Under the front of a lawn robot's plywood deck, one piece has to carry both front wheel drives and anchor the camera mast above. Measure from the middle of the front axle, x aft, z up.

- Deck underside: z 66. M3 machine screws come down through it, four from the mast at x -57 and -37 and two from the deck at x 36, all at y ±16. They will be undone now and then.
- Two motor brackets bolt on from below at z 16, over x ±30. 2.9 mm tapping screws at x ±24, y ±12 and ±28, up to 15 mm deep.
- A beam 34 mm wide passes below at x 31 and beyond, its top at z 26.
- Tyres start at y ±42.
- Loads: 18 N up at each wheel on a bump, 0.8 N m from each motor, 30 N pull on a mast screw.
- Damp grass. One needed.

This is a box with its screws on two levels 50 mm apart, so I print it in PETG, hollow and open below. It prints upside down on its flat top, and the walls and posts grow from there without support.

The side walls are 2 mm and the top plate 3 mm. Cross walls stand at x ±24, in line with the bracket screws, and take the wheel load straight up to the deck. Each bracket screw has a 6.4 mm post with a 2.4 mm pilot 17 mm deep; the outer posts merge into the side walls.

The machine screws from above get brass inserts, because threads cut in plastic wear when they are undone. Their six bosses are 9 mm across, with 4 mm holes 8 mm deep. The top reaches forward to x -64 to back the mast screws, and the walls below slope back to the brackets. Behind x 30 the underside steps up to z 27 and clears the beam by 1 mm.

CAD program (build123d, mm):

```python
"""Front carrier. A box that is open below; origin on the front axle."""

import math
from build123d import *

BASE = (Align.CENTER, Align.CENTER, Align.MIN)
TOP = (Align.CENTER, Align.CENTER, Align.MAX)
SIDES = (-1, 1)
PILOT_2_9 = 2.4
INSERT_D = 4
INSERT_HOLE = 8
WHEELBASE = 202
TYRE_D = 112
AXLE_Z = TYRE_D / 2
BRACKET_T = 2
BRACKET_RISE = 14
FLANGE_W = 60
BRACKET_SCREW_X, BRACKET_SCREW_Y = 24, (12, 28)
DECK_T = 6
DECK_TOP = 128
DECK_UNDER = DECK_TOP - DECK_T
BLOCK_UNDER = AXLE_Z + BRACKET_RISE + BRACKET_T
FRONT = -WHEELBASE / 2
FLANGE_HOLES = [(e * BRACKET_SCREW_X, s * y) for e in SIDES for s in SIDES for y in BRACKET_SCREW_Y]  # of both brackets, from their axle
PILOT_DEEP = 17
CARRIER_W, CARRIER_FRONT, CARRIER_BACK = 64, -64, 46  # from the axle
CARRIER_WALL, CARRIER_PLATE, CARRIER_BOSS_D, INSERT_BOSS_D = 2, 3, 6.4, 9
CARRIER_SCREWS = [(-65, s * 16) for s in SIDES]
SPINE_UNDER = 62
SPINE_DEEP = 20
FOOT_SCREWS = [(x, s * 16) for x in (-158, -138) for s in SIDES]


def shifted(points, x, y=0):
    """Places on the rover, as seen from a piece whose origin is at x, y."""
    return [(px - x, py - y) for px, py in points]


top, sole, step = DECK_UNDER - AXLE_Z, BLOCK_UNDER - AXLE_Z, SPINE_UNDER + SPINE_DEEP + 1 - AXLE_Z
flange, under, inside = FLANGE_W / 2, top - CARRIER_PLATE, CARRIER_W - 2 * CARRIER_WALL
inserts = [(x, y, top) for x, y in shifted(FOOT_SCREWS + CARRIER_SCREWS, FRONT)]
posts = [(x, y, sole) for x, y in FLANGE_HOLES]
with BuildPart() as carrier:
    with BuildSketch(Plane.XZ):
        Polygon((CARRIER_FRONT, top), (CARRIER_FRONT, top - 8), (-flange, sole), (flange, sole), (flange, step), (CARRIER_BACK - 5, step),
                (CARRIER_BACK - 5, top - 20), (CARRIER_BACK, top - 14), (CARRIER_BACK, top), align=None)
        with BuildSketch(mode=Mode.PRIVATE) as window:
            Polygon((CARRIER_FRONT + 8, top - 9), (-flange - 2, sole + 12), (-flange - 2, top - 9), align=None)
            fillet(window.vertices(), 2)
        add(window.sketch, mode=Mode.SUBTRACT)
    extrude(amount=CARRIER_W / 2, both=True)
    with BuildSketch(Plane.XY.offset(under)):
        with Locations(((CARRIER_FRONT + CARRIER_BACK) / 2, 0)):
            Rectangle(CARRIER_BACK - CARRIER_FRONT - 2 * CARRIER_WALL, inside)
        with GridLocations(2 * BRACKET_SCREW_X, 1, 2, 1):
            Rectangle(CARRIER_WALL, inside, mode=Mode.SUBTRACT)  # cross walls
    extrude(amount=-top, mode=Mode.SUBTRACT)
    with BuildSketch(Plane.XY.offset(top)):
        RectangleRounded(2 * BRACKET_SCREW_X - 10, inside - 8, 4)
    extrude(amount=-CARRIER_PLATE, mode=Mode.SUBTRACT)
    with Locations(*[(x, math.copysign(inside / 2, y), z) for x, y, z in posts if abs(y) == BRACKET_SCREW_Y[1]]):
        Box(CARRIER_BOSS_D, 2 * CARRIER_WALL, top - sole, align=BASE)  # the outer posts run into the side walls
    with Locations(*posts):
        Cylinder(CARRIER_BOSS_D / 2, top - sole, align=BASE)
        Cylinder(PILOT_2_9 / 2, PILOT_DEEP, align=BASE, mode=Mode.SUBTRACT)
    with Locations(*inserts):
        Cylinder(INSERT_BOSS_D / 2, INSERT_HOLE, align=TOP)
        Cylinder(INSERT_D / 2, INSERT_HOLE, align=TOP, mode=Mode.SUBTRACT)

result = carrier.part
```
